- Takes the push of the screw that tensions a robot's rubber track, and passes it into the carrier of the idler.
- Carrier: two upright plates of 4.8 mm structural steel, 24.3 mm apart.
- Datum: where the screw's axis meets the plates' rear edges. These edges are straight and upright, from 17 mm above to 26 mm below it.
- Screw: M12, pushing forward with the flat top of its hexagon head, 18 mm across flats. An open spanner turns it there.
- Push: 3 kN when tensioning. If the clamps beside it slip at peak drive, 7.3 kN.
- Wet grit; 120 a year.

This is a short beam between two plates, loaded in its middle. With 7.3 kN over 24.3 mm, and the ends taken as free to turn, the moment is 44 N m. A block 32 mm tall and 12.7 mm thick has a section modulus of 860 mm³, which gives 51 MPa in S355.

The block is laser cut from plate, with its 24.3 mm width filling the gap so that it also spaces the two plates for welding. Its height gives each side a long weld and stays within the plates' straight rear edges.

Its rear face lies flush with those edges. The screw's head therefore stays outside the carrier, where a spanner can reach it. The head bears on about 230 mm², or 32 MPa, so plain plate without hardening will do. There is no hole or pocket: the screw only pushes, and a flat face lets the head turn.

The model, in OpenSCAD:

```openscad
// Anvil. The origin is the datum; y points up, and z forward, the way the screw pushes.

$fn = 96;

PLATE = 4.76;
SLAB = 12.7;
SHIM = 0.61;
CHEEK_GAP = 35;
SLIDER_GAP = CHEEK_GAP - 2 * (PLATE + SHIM);

module oblong(x0, x1, y0, y1, radius) {
    translate([x0 + radius, y0 + radius])
        offset(r = radius)
            square([x1 - x0 - 2 * radius, y1 - y0 - 2 * radius]);
}

linear_extrude(height = SLAB)
    oblong(-SLIDER_GAP / 2, SLIDER_GAP / 2, -16, 16, 1);
```
